We need a bridge between four uprights that carries a 10 kg evaporator on top and a 2 kg blower below. The blower's air passes up through it, and a pressure switch reads the drop: about 90 Pa at 30 m³/h.

Datum: air axis at the bridge's underside, y rearward.

- Uprights: outer faces at x ±188; M5 nuts at y 120 and −166, z 20 and 42, screwed from outside.
- Blower flange: 56 mm throat, M4 screws from below at (±38, ±33).
- Evaporator base: M5 screws from above at (±81, ±81), on 8 mm ceramic spacers. It runs at 130 °C. A silicone ring round the air's way, 80 mm inside and 92 mm outside, seals the gap between base and bridge.
- A 6 mm hose passes at (54, 0).
- Two M16 panel sockets stand at (−135, 13) and (−135, 49).

One per machine, 150 a year.

The bridge spans 376 mm with 118 N on it, and flat sheet would sag. I fold it from 2.28 mm 5052 aluminium, laser cut and clear anodised. Lips 13 mm deep, turned down at front and rear, raise the section's second moment from about 195 to 4,090 mm⁴. That cuts the sag from nearly 10 mm to about 0.5 mm.

Both ends turn up into ears, 322 mm long, which lie on the uprights' outer faces and take the eight M5 screws.

The sheet is also the measuring orifice. A 36 mm hole in the 56 mm throat drops about 120 Pa at 35 m³/h, and so close to 90 Pa at 30 m³/h. No separate orifice plate is needed.

Self-clinching nuts, M4 for the blower and M5 for the evaporator, let each be screwed on from its own side. The hose has a 12 mm hole, and the sockets have 16.3 mm holes.

The part in build123d (millimetres):

```python
"""Shelf. Carries evaporator and blower, and is the airflow switch's orifice between them; its ears bolt to all four uprights. The origin is under the orifice."""

from build123d import *

SHEET = 2.28
CLEAR = {3: 3.4, 4: 4.5, 5: 5.5, 8: 9, 12: 13}  # clearance holes
CLINCH = {3: 4.2, 4: 5.4, 5: 6.4}  # holes for self-clinching nuts
UPRIGHT_X = 188
UPRIGHT_Y = 143
SKIN_X = UPRIGHT_X + SHEET
WEB_Z = {"panel": (450, 680), "instruments": (600, 680), "shelf": (726, 748)}
SHELF_Z, SHELF_HALF, SHELF_EAR, SHELF_LIP = 706, 93, 760, 13
HEAD_SOCKETS_AT, BARREL_HOLE = [(-135, 13), (-135, 49)], 16.3  # from the shelf's orifice
STACK_Y = 23  # the air axis lies so far behind the middle between the uprights
BLOWER_BOLT = (38, 33)
ORIFICE_D, PLENUM_TAP = 36, (54, 0)  # 35 m3/h drops 120 Pa across the orifice
BASE_BOLT = 81
UP = (0, 0, 1)
RIGHT = (1, 0, 0)


def at(x, y, z, way=UP):
    """A place whose own z points along way; on upright faces its own y points up."""
    return Location(Plane((x, y, z), x_dir=RIGHT if way[2] else (-way[1], way[0], 0), z_dir=way))


def corners(x, y):
    return [(x, y), (x, -y), (-x, -y), (-x, y)]


def flat(points, z=0, way=UP):
    return [at(x, y, z, way) for x, y in points]


def drill(d, places, depth=8):
    """Plain holes in the part being built, depth to each side of their places."""
    with Locations(*places):
        Hole(d / 2, depth)


def folded(line, t, radius=None):
    """Section of a folded sheet. One face runs through line, and the metal lies to its left."""
    radius = radius or t
    points = [Vector(*p) for p in line]
    ways = [(b - a).normalized() for a, b in zip(points, points[1:])]
    lefts = [Vector(-w.Y, w.X) for w in ways]
    shifts = [lefts[0], *((a + b) / (1 + a.dot(b)) for a, b in zip(lefts, lefts[1:])), lefts[-1]]
    other = [p + s * t for p, s in zip(points, shifts)]
    with BuildSketch() as section:
        Polygon(*points, *other[::-1], align=None)
        for k in range(1, len(points) - 1):
            turns_left = ways[k - 1].cross(ways[k]).Z > 0
            for corner, inside in ((other[k], turns_left), (points[k], not turns_left)):
                fillet(section.vertices().sort_by_distance(corner)[0], radius if inside else radius + t)
    return section.sketch


high, bend = SHELF_EAR - SHELF_Z, 2 * SHEET + 1
with BuildPart() as shelf:
    with BuildSketch(Plane.XZ):
        add(folded([(-SKIN_X, high), (-SKIN_X, 0), (SKIN_X, 0), (SKIN_X, high)], SHEET))
    extrude(amount=SHELF_HALF, both=True)
    with BuildSketch(Plane.YZ):
        add(folded([(SHELF_HALF + bend, -SHELF_LIP), (SHELF_HALF + bend, SHEET), (-SHELF_HALF - bend, SHEET), (-SHELF_HALF - bend, -SHELF_LIP)], SHEET))
    extrude(amount=UPRIGHT_X - 32, both=True)
    for x in (UPRIGHT_X, -SKIN_X):
        with BuildSketch(Plane.YZ.offset(x)):
            with Locations((-STACK_Y, high)):
                RectangleRounded(2 * UPRIGHT_Y + 36, high - 10, 5, align=(Align.CENTER, Align.MAX))
        extrude(amount=SHEET)
    drill(ORIFICE_D, [at(0, 0, 0)])
    drill(12, flat([PLENUM_TAP]))
    drill(BARREL_HOLE, flat(HEAD_SOCKETS_AT))
    drill(CLINCH[4], flat(corners(*BLOWER_BOLT)))
    drill(CLINCH[5], flat(corners(BASE_BOLT, BASE_BOLT)))
    drill(CLEAR[5], [at(x, y - STACK_Y, z - SHELF_Z, RIGHT) for x, y in corners(UPRIGHT_X, UPRIGHT_Y) for z in WEB_Z["shelf"]])

result = shelf.part
```
